Two hydraulic cylinders swing a rock breaker arm, and this part is the pressure tube of each. A 110 mm piston, 60 mm long, travels 478 mm in it, between a stop that stands 10 mm inside the cap's end and a gland flush with the other end. The end cap centres in the tube with a 109.9 mm spigot and is welded on. The head collar slips over the other end with a socket 126.06 mm wide and 25 mm deep, and is welded too. The oil ports are in cap and collar. Working relief is 210 bar, but the cushion at the end of the swing reaches 320 bar. Outside diameter may be up to 150 mm. 120 a year.

The cushion's 320 bar sets the wall. With 10 mm round a 110 mm bore, the hoop stress is 32 x 120 / (2 x 10) = 192 MPa, a little over half of S355's yield. I saw honed tube of 130 mm outside, so the running surface comes ready, and turn only the ends.

Length follows from the travel: 10 + 60 + 478 = 548 mm.

At the cap the outside is bevelled at 30 degrees over a 2 mm root face. With the cap's own bevel it makes a V-groove, and the cap's spigot backs the root. At the other end the last 27 mm are turned to 126 mm, true to the bore, so the collar and the gland in it line up with the piston.

Inside that end a cone 7 mm long opens the bore by 2.5 mm a side. It squeezes the piston's seal in gently during assembly. There are no holes in the wall.

The model, in CadQuery:

```python
"""Swing barrel."""

import math
import cadquery as cq

LEAD = 1
WELD_LAND, WELD_ANGLE = 2, 30  # root face and bevel of each side of a butt weld
BORE, WALL, PISTON, STOP = 110, 10, 60, 10
SOCKET = 25
SOCKET_STEP = 2
SEAL_LEAD = (2.5, 7)
STROKE = 478  # 7 to spare at each end, so that the buffers stop the swing


def barrel_l():
    return STOP + PISTON + STROKE


def weld_bevel():
    return round((WALL - WELD_LAND) * math.tan(math.radians(WELD_ANGLE)), 1)


def barrel_profiles():
    """Outside and inside: bevelled for the cap's weld, and turned true to the bore for the collar."""
    top = barrel_l()
    b, r, shoulder = BORE / 2, BORE / 2 + WALL, top - SOCKET - 2
    return ([(b + WELD_LAND, 0), (r, weld_bevel()), (r, shoulder), (r - SOCKET_STEP, shoulder), (r - SOCKET_STEP, top - LEAD), (r - SOCKET_STEP - LEAD, top)],
            [(b, 0), (b, top - SEAL_LEAD[1]), (b + SEAL_LEAD[0], top)])


def barrel():
    """Honed tube."""
    outside, inside = barrel_profiles()
    return (
        cq.Workplane("XZ")
        .polyline(outside + inside[::-1])
        .close()
        .revolve(360, (0, 0), (0, 1))
    )


result = barrel()
```
